The cutting head of a wire stripping machine comes off forwards for cleaning. This part joins its blade rack and crank bearing, and seats the head on the machine's front plate. Places are (x, z) in mm: x from the shear plane towards the incoming wire, z up from the wire.

- Front plate: flat, with M5 threads at (10.5, 101) and (18, 26.5), worked from the front.
- Crank sleeve: seat 24.015 mm across and 10 mm long, on (17, 64). Its collar centres the head in the front plate.
- Rack wall: x −18 to −9, z 21 to 107, ending 10 mm ahead of the plate. M4 threads at (−13, 47) and (−13, 99); 4 mm dowels at (−13, 55) and (−13, 79) stand out 5 mm.
- A lid lies at z = 107, and a dial begins at x = −19.
- Load: 18 N·m about the crank if the blades jam.
- Oil and copper dust; 500 a year.

The blades close evenly only if the crank stands true to the rack. So the sleeve's bore and both dowel holes are machined from one set-up, in one plate of C45.

The plate is 10 mm thick, to fill the space between rack and front plate. The rack's M4 screws come from behind in counterbores 4.5 mm deep, so their 4 mm heads stay below the face and the head sits flat. The two M5 screws that release it have counterbores from the front.

The sleeve is pressed into a 24 mm bore. That bore would break out of the right edge, which is only 9 mm from its centre, so the edge swells round it and leaves a 3 mm wall.

The sleeve's collar sets the position and the M5 screws hold the angle. They stand 75 mm apart, on opposite sides of the crank, so a jam loads each with 18,000 / 75 = 240 N, which their clamping carries by friction.

CAD program (build123d, mm):

```python
"""Cutter base. The flange by which the cutter unscrews as a unit."""

from math import copysign
from build123d import *

CLEARANCE = {3: 3.4, 4: 4.5, 5: 5.5, 6: 6.6}
COUNTERBORE = {3: 6, 4: 7.5, 5: 9}
HEAD_SEAT = {3: 3.5, 4: 4.5, 5: 5}  # depths of the counterbores
DOWEL_D = 4
LEAD_IN = 0.3
TOWER_LEFT = -18
TOWER_HALF_D = 28
TOWER_TOP = 107
CRANK_AT = (17, 64)
CUTTER_BASE_T, CUTTER_BASE_RIGHT, CUTTER_BASE_BOTTOM, CUTTER_BASE_NOTCH, CUTTER_SCREWS = 10, 26, 19.5, (17, 97), [(10.5, 101), (18, 26.5)]
TOWER_SCREWS, TOWER_DOWELS = ([(TOWER_LEFT + 5, z) for z in heights] for heights in ((47, 99), (55, 79)))
SLEEVE_D = 24
ON = (Align.CENTER, Align.CENTER, Align.MIN)
UNDER = (Align.CENTER, Align.CENTER, Align.MAX)


def across(y):
    """The plane of x and z at this y; it faces the operator."""
    return Plane.XZ.offset(-y)


def outline(*corners):
    """A face through the corners (u, v) or (u, v, radius)."""
    points = [c[:2] for c in corners]
    if sum(a[0] * b[1] - a[1] * b[0] for a, b in zip(points, points[1:] + points[:1])) < 0:
        points.reverse()
    with BuildSketch(mode=Mode.PRIVATE) as sketch:
        Polygon(*points, align=None)
        for u, v, radius in (c for c in corners if len(c) == 3 and c[2]):
            fillet(sketch.vertices().sort_by_distance((u, v, 0))[0], radius)
    return sketch.sketch


def drill(plane, points, d, depth):
    """Holes into the face that the plane lies on; a negative depth, into a face that looks the other way."""
    with Locations(*[plane.location * Pos(*p) for p in points]):
        Cylinder(d / 2, abs(depth), align=UNDER if depth > 0 else ON, mode=Mode.SUBTRACT)


def counterbore(plane, points, d, depth, seat=None):
    drill(plane, points, CLEARANCE[d], depth)
    drill(plane, points, COUNTERBORE[d], copysign(seat or HEAD_SEAT[d], depth))


def lead_in(plane, points, d, way=1):
    """Chamfers the mouths of holes; way is -1 in a face that looks the other way."""
    with Locations(*[plane.location * Pos(*p) * Rot(180 * (way < 0), 0, 0) for p in points]):
        Cone(d / 2 - LEAD_IN, d / 2 + LEAD_IN, 2 * LEAD_IN, align=UNDER, mode=Mode.SUBTRACT)


def bore(plane, points, d, length):
    """Reamed or bored through, with a lead-in at each end."""
    drill(plane, points, d, length)
    lead_in(plane, points, d)
    lead_in(plane.offset(-length), points, d, -1)


face, (notch_x, notch_z), right, bottom = across(TOWER_HALF_D), CUTTER_BASE_NOTCH, CUTTER_BASE_RIGHT, CUTTER_BASE_BOTTOM
with BuildPart() as part:
    with BuildSketch(face) as sketch:
        add(outline((TOWER_LEFT, bottom + 5), (TOWER_LEFT + 5, bottom), (right, bottom, 2), (right, notch_z, 2), (notch_x, notch_z, 4.5),
                    (notch_x, TOWER_TOP, 2), (TOWER_LEFT, TOWER_TOP)))
        with Locations(CRANK_AT):
            Circle(SLEEVE_D / 2 + 3)
        fillet(sketch.vertices().filter_by(lambda v: abs(v.X - right) < 0.1).sort_by_distance((*CRANK_AT, 0))[:2], 4.5)
    extrude(amount=-CUTTER_BASE_T)
    bore(face, [CRANK_AT], SLEEVE_D, CUTTER_BASE_T)
    bore(face, TOWER_DOWELS, DOWEL_D, CUTTER_BASE_T)
    counterbore(face, CUTTER_SCREWS, 5, CUTTER_BASE_T)
    counterbore(across(TOWER_HALF_D + CUTTER_BASE_T), TOWER_SCREWS, 4, -CUTTER_BASE_T)

result = part.part
```
